On top of a motor's encoder cover, a rubber grommet holds the outgoing lead. This part presses it down, covers it and takes a 100 N pull on the lead. Heights are from the motor's axis, lengths from the cover's rim, x across.

- Cover's top: height 41.2 at the rim, falling 1° rearward.
- Two bosses at x ±10, length 5.8, with tops at height 47.1 that slope up rearward at 25°. They take 2.2 mm tapping screws, square to the slope. Each boss is 5 mm wide and runs from length 2.9 to 10.7, with round ends.
- Neck: 17.4 mm across, at length 10.4, up to height 44.5.
- Grommet: 14.8 mm across, its front slope 0.8 mm above the plane of the boss tops. From length 11.3 it falls rearward at 30°.
- Lead: 7 mm, square to the plane of the boss tops, crossing it at height 47.7, length 7.1. A ferrule is crimped onto it; its 9.4 mm flange sits in the grommet, 5.5 mm under that plane, and takes the pull into the rubber.
- Room: lengths −3 to 24, x ±18, height 65.
- Splashed with oil and water; 60,000 a year.

The part is a small hood with two sloping roofs, injection moulded in PBT with 30% glass.

Its front roof is 3 mm thick, and its underside lies in the plane of the boss tops. The screws pull it down until it lands on them, which presses the grommet by 0.8 mm and no more. In a pull, the 100 N passes through this roof to two screws. The lead lies 1.3 mm behind them, so the hood pries on the bosses' front ends, 2.9 mm ahead of the screws: 100 × 4.2 / 2.9 / 2 = 72 N each on top of the squeeze.

The hood is 30 mm wide and runs from −1 to 21.8 mm, enough to cover the neck. Side walls are about 2.2 mm. The foot follows the cover's 1° fall and stays 0.1 mm above it, so the bosses carry the load and not the rim.

Lead and screws lean, but their openings are moulded upright and slightly long. The lead's is 7.8 × 7.3 mm. The tool can then open straight up, without slanted cores. The upper part is set in by 0.7 mm, and each side has a dimple, formed by a side pin.

CAD program (OpenSCAD, mm):

```openscad
/*
Outlet clamp. A hood over the neck; its two screws press the grommet onto the lead.

y is the height from the motor's axis, z the length from the cover's rim.
*/

$fn = 96;

FRAME = 80;
DECK_Y = 41.2;
DRAFT = 1;
WALL = 2;
OUTLET_W = 30;
OUTLET_FRONT = -1;
OUTLET_RIDGE = 10.3;
OUTLET_BACK = 21.8;
OUTLET_TOP = 52.5;
OUTLET_SLOPE = 25;
OUTLET_FALL = 30;
OUTLET_T = 3;
OUTLET_LEDGE = 0.7;
OUTLET_LEAD_AT = 7.1;
OUTLET_SCREW_AT = 5.8;
OUTLET_SCREW_X = 10;
// one in each side
DIMPLE_AT = 9;
DIMPLE_Y = 47.8;
DIMPLE_L = 6;
DIMPLE_W = 2.2;
DIMPLE_DEPTH = 1.3;
NECK_TOP = 44.5;
LEAD_D = 7;

OUTLET_DROP = OUTLET_T / cos(OUTLET_SLOPE);

// Height of the encoder outlet's outside.
function roof(z) =
    OUTLET_TOP - abs(z - OUTLET_RIDGE) * tan(z < OUTLET_RIDGE ? OUTLET_SLOPE : OUTLET_FALL);

// Faces up at height y; its own y runs forward, toward -z.
module level(y, z = 0, x = 0) {
    translate([x, y, z]) rotate([-90, 0, 0]) children();
}

// A rounded rectangle raised by height, its walls leaning in by draft.
module drafted(width, length, radius, height, draft) {
    hull()
        for (x = [-1, 1], y = [-1, 1])
            translate([x * (width / 2 - radius), y * (length / 2 - radius), 0])
                cylinder(h = height, r1 = radius, r2 = radius - height * tan(draft));
}

// All that lies under the outlet's two slopes, each lowered by so much.
module gable(drop_front, drop_back) {
    ridge = OUTLET_RIDGE + (drop_front - drop_back) / (tan(OUTLET_SLOPE) + tan(OUTLET_FALL));
    front = OUTLET_FRONT - 1;
    back = OUTLET_BACK + 1;
    eaves = roof(front) - drop_front;
    rotate([90, 0, 90])
        linear_extrude(2 * OUTLET_W, center = true)
            polygon([
                [0, front],
                [eaves, front],
                [eaves + (ridge - front) * tan(OUTLET_SLOPE), ridge],
                [roof(back) - drop_back, back],
                [0, back]
            ]);
}

// The outlet's plan, set in at the sides and ends, from just below the cover's top up to the slopes.
module outlet_block(side, end, radius, drop_front, drop_back) {
    intersection() {
        level(FRAME / 2, (OUTLET_FRONT + OUTLET_BACK) / 2)
            drafted(OUTLET_W - 2 * side, OUTLET_BACK - OUTLET_FRONT - 2 * end, radius,
                    OUTLET_TOP - FRAME / 2 + 1, DRAFT);
        gable(drop_front, drop_back);
    }
}

module outlet_room() {
    outlet_block(WALL + 0.2, WALL, 0.8, OUTLET_DROP, WALL + 0.3);
}

// All that lies under the clamp's sloped seat on the cover.
module cover_deck() {
    translate([0, DECK_Y + 0.1, 0])
        rotate([DRAFT, 0, 0])
            translate([-OUTLET_W, -10, -OUTLET_W])
                cube([2 * OUTLET_W, 10, 2 * OUTLET_W]);
}

// From the floor of one of the outlet's dimples outward.
module dimple() {
    translate([OUTLET_W / 2 - DIMPLE_DEPTH, DIMPLE_Y, DIMPLE_AT])
        rotate([90, 0, 90])
            rotate(90 - OUTLET_SLOPE)
                linear_extrude(OUTLET_W)
                    hull()
                        for (end = [-1, 1])
                            translate([end * (DIMPLE_L - DIMPLE_W) / 2, 0])
                                circle(d = DIMPLE_W);
}

// An upright slot, long in z, that widens toward the top.
module opening(length, width, at, x = 0) {
    level(NECK_TOP - 1, at, x)
        drafted(width, length, width / 2, OUTLET_TOP - NECK_TOP + 2, -DRAFT);
}

module clamp() {
    shift = OUTLET_T / 2 * sin(OUTLET_SLOPE);
    difference() {
        union() {
            outlet_block(OUTLET_LEDGE, 0, 0.6, 0, 0);
            outlet_block(0, 0, 0.6, OUTLET_DROP, 0);
        }
        outlet_room();
        cover_deck();
        for (side = [0, 1])
            mirror([side, 0, 0]) dimple();
        // upright openings that clear the slanted lead and screws
        opening(LEAD_D + 0.8, LEAD_D + 0.3, OUTLET_LEAD_AT - shift);
        for (side = [-1, 1])
            opening(3.5, 2.5, OUTLET_SCREW_AT - shift, side * OUTLET_SCREW_X);
    }
}

clamp();
```
